Two ball bearings, 12 x 24 x 6 mm, carry a small shaft in a robot's wrist. Something has to hold their inner rings apart.

Datum: the shoulder in the housing on which the first bearing's outer ring sits. A retaining ring 29 mm from it holds the second bearing. The shaft between them is 12.01 mm across. The inner rings are about 15.8 mm across on the outside, and the outer rings and seals must not be touched.

An M5 screw at the shaft's end clamps the inner rings and your part in one row, with up to 5 kN. The shaft turns at up to 4,600 rpm. The space is closed by sealed bearings. We need 400 a year.

The length follows from the housing: 29 less two 6 mm bearings leaves 17 mm. With that length the inner rings stand as far apart as the outer ones, so clamping the row does not load the balls sideways.

A plain sleeve is enough, turned and parted off from C45 bar. Its bore is 12.2 mm, so it slides over the shaft's press-fit length without scraping it.

The outside is 15 mm, inside the 15.8 mm of the inner rings, so it never touches a seal or an outer ring.

That leaves a wall of 1.4 mm and an area of π/4 × (15² - 12.2²) = 60 mm². At 5 kN the stress is 84 MPa, well within plain C45, so it needs no hardening.

The part in CadQuery (millimetres):

```python
"""Bearing spacer. z = 0 is its end on the first bearing, 6 mm from the housing's shoulder; SHAFT_BEARINGS_AT is measured from the wrist's centre, 26 mm behind that shoulder."""

import cadquery as cq

SHAFT_D, SHAFT_COLLAR, SHAFT_BEARING, SHAFT_BEARINGS_AT = 12, 15, (12, 24, 6), (26, 49)  # 6901


def make_ring(outside, inside, high):
    """A plain sleeve, washer or bearing ring, standing on z = 0."""
    return cq.Workplane("XY").circle(outside / 2).circle(inside / 2).extrude(high)


SPACER = (SHAFT_COLLAR, SHAFT_D + 0.2, SHAFT_BEARINGS_AT[1] - SHAFT_BEARINGS_AT[0] - SHAFT_BEARING[2])

result = make_ring(*SPACER)
```
